We need a printed label for the top of a server cooler, with a print field of at least 40 x 40 mm, readable from above when the server is open.

It sticks to the top of a block of folded aluminium fins. From the block's datum, x across and y along the air, the surface runs from x = -28 to 28 and from y = -23.4, where an open slot ends, to y = 45. The surface has a seam every 1.6 mm, and three rows sunk 0.6 mm and 4.4 mm wide cross it at y = -12.5, 11.5 and 35. A steel flange hangs 0.9 mm above the surface in front of y = -23.3. It is fitted after the label, and its two tabs drop into the slot, with their rear faces at y = -23.5.

The fins run warm, up to about 75 °C, in moving air. 30,000 a year.

Polyester film, 0.3 mm thick and self-adhesive, stands the warmth and is stiff enough to bridge the seams and the sunk rows without showing them much. It is cut on a steel-rule die, which costs little and makes any flat outline.

The label is 49.5 x 51.3 mm, so the 40 mm print field has a margin all round. It starts at y = -22.3, 1.1 mm behind the slot, and ends at y = 29, 3.8 mm before the third sunk row, so its rear edge is stuck to flat metal. It covers the other two rows in mid-span. The corners have a 2.5 mm radius because a sharp corner is the first place to lift in moving air. It lies to the left of centre.

The gap of 1.1 mm at the slot is there because a die-cut label laid by hand can easily be 0.5 mm out. With a gap of only 0.1 mm it would then reach 0.4 mm over the slot, in the way of the flange's tabs; with 1.1 mm it still stays 0.6 mm clear.

CAD program (CadQuery, mm):

```python
"""Top label."""

import cadquery as cq

LABEL_X, LABEL_Y, LABEL_T, LABEL_R = (-28, 21.5), (-22.3, 29), 0.3, 2.5  # starts 1.1 behind the slot, as it is laid by hand

result = (
    cq.Workplane("XY")
    .center(sum(LABEL_X) / 2, sum(LABEL_Y) / 2)
    .rect(LABEL_X[1] - LABEL_X[0], LABEL_Y[1] - LABEL_Y[0])
    .extrude(LABEL_T)
    .edges("|Z")
    .fillet(LABEL_R)
)
```
